Behind the flat mast of a small robot hangs a circuit board, with a controller mounted on its front side. Design the piece that holds the board off the mast.

Datum: the mast's rear face, at the centre of a 6.2 mm square opening through its 3 mm sheet.
- Board: 1.6 mm thick, upright, held by two M2 × 8 screws from behind at 7.5 mm above and below the datum. It must be removable.
- Controller: its front face is 4.1 mm in front of the board's front face. Parts and pin ends stand up to 1.9 mm further forward and must not touch the mast. Its lower edge is 11.9 mm above the datum. Two wires, 1.4 mm thick, cross between it and the mast, one above the other.
- Servo plugs are pushed on to the board by hand from below.
- The joint with the mast may be permanent.
- Quantity: 50 a year.

The controller needs 4.1 + 1.9 = 6 mm between board and mast. I make the stand-off 8 mm, which leaves 2 mm for the 1.4 mm wires.

The block is 22 mm high, so both threads have 2.5 mm of material beyond them, and its top ends 0.9 mm below the controller.

It is laser cut from 6 mm acrylic. A tenon 6 mm wide and 3 mm long is part of the outline. It fills the mast's thickness and is cemented, and being square it keeps the block from turning when a plug is pushed on.

The screws enter the far edge, which the laser can't reach. So the block is stood on edge in a jig, drilled and tapped M2. The 6 mm sheet leaves 2 mm on each side of the thread. Each screw has 6.4 mm in the block after passing the board. A 0.3 mm lead-in starts it cleanly.

CAD program (CadQuery, mm):

```python
"""Board block, drawn flat as it is cut: in the robot x is up and y points to the rear. The brief's datum is at (0, 0, 3).
The tenon lies at -y, in the mast. The far edge is tapped M2 for the circuit board"""

import cadquery as cq

THIN, THICK = 3, 6
LEAD_IN = 0.3  # chamfer on drilled and tapped holes
SMALL_SCREW = (2, 8, 4, 1.6)  # ISO 7045 M2x8
BLOCK_L = 22
BLOCK_H = 8
BLOCK_SCREWS = (-7.5, 7.5)  # from the block's middle

thread = SMALL_SCREW[0]
tenon = cq.Workplane("XY").box(THICK, 2 * THIN, THICK, centered=(True, True, False))
block = (
    cq.Workplane("XY")
    .box(BLOCK_L, BLOCK_H, THICK, centered=(True, False, False))
    .union(tenon)
    .faces(">Y")
    .workplane(origin=(0, BLOCK_H, THICK / 2))
    .pushPoints([(along, 0) for along in BLOCK_SCREWS])
    .cskHole(thread, thread + 2 * LEAD_IN, 90, depth=BLOCK_H)
)

result = block
```
